Two of these guide a sweeping roller's housing as it moves up and down in a floor robot. Take the rod's foot as zero, with the roller just on the floor. The foot stands on a 6 mm plate and is held by an M8 x 20 bolt from below. A lifting yoke with 16.5 mm holes lies between 20 and 36; the rod hangs from its top face, yet must slide up through it by 20 while the roller is on the floor. Ball bushes for a 16 mm h6 shaft fill the length from 103 to 183. The lift travels 50 up and 30 down, and the deck above is at 278. Each rod carries 78 N, hanging about 115 ahead of it, and a fore-and-aft pull of 61 N at the floor, 176 below its foot. Splash water and dust reach it. The yearly number is 400.

Balls run on this surface, so it must be hard, and splash water would rust it. I turn it from hardened shafting, grind it to 15.95 mm and chrome it 0.025 thick, which brings it to 16 h6.

The length is 213 mm. With the lift 30 down, the top is then at 183, level with the upper end of the bushes, so they stay filled. With the lift 50 up it reaches 263, 15 short of the deck.

A groove 15.2 across and 1.1 wide starts at 36, on the yoke's top face. Its circlip carries the hanging load but lets the rod slide upward. The foot has an M8 thread with a 20 mm deep hole, where the bolt enters 14.

The rod bends most at the lower bush: 61 N × 279 mm from the pull and 78 N × 115 mm from the offset load make 26 N m, or 65 MPa on the full section. The groove sees 64 MPa plus its notch effect.

The model, in FreeCAD:

```python
"""Short rod."""

import FreeCAD as App
import Part
from FreeCAD import Vector

LIFT_BASE, BRIDGE_Z = 156, 176  # heights above the floor: a plate that only sets the yoke's height here, and the top of the plate that this rod stands on
FLOAT = 40
YOKE_SIZE = (40, 124, 16)
YOKE_LOW = LIFT_BASE + FLOAT
YOKE_TOP = YOKE_LOW + YOKE_SIZE[2]
LIFT_ROD_D = 16
ROD_TOP = 389
ROD_GROOVE = (15.2, 1.1)
ROD_CHROME = 0.025

foot = BRIDGE_Z

r, clip, length, (groove, wide) = LIFT_ROD_D / 2 - ROD_CHROME, YOKE_TOP - foot, ROD_TOP - foot, ROD_GROOVE

lower = Part.makeCylinder(r, clip)
neck = Part.makeCylinder(groove / 2, wide, Vector(0, 0, clip))
upper = Part.makeCylinder(r, length - 1 - clip - wide, Vector(0, 0, clip + wide))
tip = Part.makeCone(r, r - 1, 1, Vector(0, 0, length - 1))
rod = lower.multiFuse([neck, upper, tip]).removeSplitter()

hole = Part.makeCylinder(4, 20).fuse(Part.makeCone(4, 0, 2, Vector(0, 0, 20)))  # M8

result = rod.cut(hole)
Part.show(result)
```
